When a tracked robot crosses an edge, the belt is pushed up between its road wheels and needs something to bear on. The belt's inner face runs at z 12 mm above the ground, over 52 mm wheels, 64 mm wide, at y -230 and y 171. Between them, measured across the belt from its middle, a middle wheel and the drive lugs fill the first 23 mm, the belt ends at 37.5 and the frame's face stands at 45. That face has 4.5 mm holes at z 30, at y -78, -66, 16, 28, 110 and 122. Frame plates in the same layer begin at z 26 ahead of y -136 and at y 144 behind. An edge can press with 730 N while gritty rubber slides past. The piece must suit either side of a belt; 80 are needed a year.

Rubber has to slide on it in grit, so I choose HDPE, which is slippery and needs no grease. It is milled from 20 mm plate. From the frame's face that reaches to 25 mm from the belt's middle, 2 mm clear of the middle wheel, and covers 12.5 mm of belt.

The sole lies at z 13, 1 mm above the belt, so it touches only when an edge lifts the belt. Both ends rise 7 mm over 18 mm, so the belt runs on without a step. The body stops at z 25.5 to pass under the front plate, and at y 141 to clear the rear one.

Three ears, 24 mm wide, reach up to the six screws. If one ear takes all 730 N, two M4 screws with 19 mm in the plastic press it with 730 / (2 × 4 × 19) = 4.8 MPa. The threads go right through, so the same rail fits either side.

CAD program (FreeCAD, mm):

```python
"""Slide rail. Bears the belt between the wheels when it crosses an edge, and keeps its lugs off the spacers that join the frame's two sides.
Drawn in side view: x here is the brief's y, y is its z, and the thickness runs along z."""

import math

import FreeCAD as App
import Part
from FreeCAD import Vector

SLIDE_EARS, HOLE_PITCH, HOLE_ROWS = (-72, 22, 116), 12, (30, 40)  # three groups of four holes in the frame's face, 12 x 10 apart; the lower row holds the slide rail
SLIDE_SCREWS = [(y + k * HOLE_PITCH / 2, HOLE_ROWS[0]) for y in SLIDE_EARS for k in (-1, 1)]
SLIDE_Y, SLIDE_Z, SLIDE_T, SLIDE_RAMP, EAR_W, EAR_TOP = (-204, 141), (13, 25.5), 20, (18, 7), 24, 38  # slide rails, 1 above the belt on each side of its lugs


def rounded(corners):
    """A face through corners (x, y, radius)."""
    points = [Vector(x, y, 0) for x, y, _ in corners]
    arcs = []
    for i, (x, y, radius) in enumerate(corners):
        corner = points[i]
        to_last = (points[i - 1] - corner).normalize()
        to_next = (points[(i + 1) % len(points)] - corner).normalize()
        half = to_last.getAngle(to_next) / 2
        inward = (to_last + to_next).normalize()
        setback = radius / math.tan(half)
        start = corner + to_last * setback
        middle = corner + inward * (radius / math.sin(half) - radius)
        end = corner + to_next * setback
        arcs.append((start, middle, end))
    edges = []
    for i, (start, middle, end) in enumerate(arcs):
        edges.append(Part.Arc(start, middle, end).toShape())
        edges.append(Part.LineSegment(end, arcs[(i + 1) % len(arcs)][0]).toShape())
    return Part.Face(Part.Wire(edges))


def slide_rail_outline():
    (front, rear), (sole, top), (run, rise), w = SLIDE_Y, SLIDE_Z, SLIDE_RAMP, EAR_W / 2
    ears = [corner for y in SLIDE_EARS[::-1] for corner in ((y + w, top, 8.5), (y + w, EAR_TOP, 3), (y - w, EAR_TOP, 3), (y - w, top, 8.5))]
    return [(front, top, 1), (front, sole + rise, 2), (front + run, sole, 20), (rear - run, sole, 20), (rear, sole + rise, 2), (rear, top, 1), *ears]


def flat(outline, thickness, hole, screws):
    part = rounded(outline).extrude(Vector(0, 0, thickness))
    holes = [Part.makeCylinder(hole / 2, thickness + 2, Vector(x, y, -1)) for x, y in screws]
    return part.cut(holes)


result = flat(slide_rail_outline(), SLIDE_T, 4, SLIDE_SCREWS)
Part.show(result)
```
